- Carries oil from a branch block up to the hose of a fork truck's central lift cylinder.
- Datum: the floor of the socket in the block's upper fitting; z up, x forward, y left.
- Lower end: at the datum, entering the fitting vertically from above, 10 mm deep.
- Upper end: at x = 32, y = 66, z = 120, entering a union vertically from below, 10 mm deep.
- Both are cutting-ring connections for 12 mm pipe, light series.
- Oil: 15 L/min, 180 bar at most. The block is fixed. The union hangs on this part alone, and doesn't move in use.
- Dry indoor air. 300 a year.

Nothing moves between the two ends, so a rigid pipe does the job and needs no renewal as a hose would. The fittings fix the outside at 12 mm. A 1.5 mm wall leaves a 9 mm bore: 15 L/min flows at 3.9 m/s, and 180 bar gives 18 × 9 / (2 × 1.5) = 54 MPa of hoop stress. Zinc-plated S235 carries that and bends cold.

The ends are parallel but 73 mm apart sideways. Two 90° bends of 24 mm radius, both in one vertical plane, join them. They bend opposite ways, so the pipe is turned over in the bender between them, by exactly half a turn. The crossing lies 65 mm above the lower end and keeps 25 mm of straight pipe between the bends.

Straight lengths of 41 and 31 mm remain at the ends. The cutting rings therefore bite on round, unbent pipe.

The model, in CadQuery:

```python
"""Riser pipe, drawn at its place in the truck: the brief's datum is at x = -192, y = 52, z = 265."""

import math

import cadquery as cq

CROSS_X = (-237, -207)
BLOCK_X = (CROSS_X[1], -177)
BLOCK_Y = (12, 92)
BLOCK_Z = (192, 245)
PIPE_D = 12
PIPE_WALL = 1.5
PIPE_R = 24
FITTING_L = 30
PIPE_SEAT = 10


def middle(span):
    return (span[0] + span[1]) / 2


def pipe_route():
    """Corners of the pipe from the valve block: the riser to the free-lift hose."""
    x, seat = middle(BLOCK_X), FITTING_L - PIPE_SEAT
    return [(x, middle(BLOCK_Y), BLOCK_Z[1] + seat), (x, middle(BLOCK_Y), 330), (-160, 118, 330), (-160, 118, 385)]


route = pipe_route()

# The whole route lies in one upright plane: local x along the level run, local y up
dx, dy = route[2][0] - route[1][0], route[2][1] - route[1][1]
run = math.hypot(dx, dy)
upright = cq.Plane(origin=route[0], xDir=(dx, dy, 0), normal=(dy, -dx, 0))

path = (
    cq.Workplane(upright)
    .moveTo(0, 0)
    .vLine(route[1][2] - route[0][2] - PIPE_R)
    .tangentArcPoint((PIPE_R, PIPE_R))
    .hLine(run - 2 * PIPE_R)
    .tangentArcPoint((PIPE_R, PIPE_R))
    .vLine(route[3][2] - route[2][2] - PIPE_R)
    .wire()
)

result = (
    cq.Workplane("XY", origin=route[0])
    .circle(PIPE_D / 2)
    .circle(PIPE_D / 2 - PIPE_WALL)
    .sweep(path)
)
```
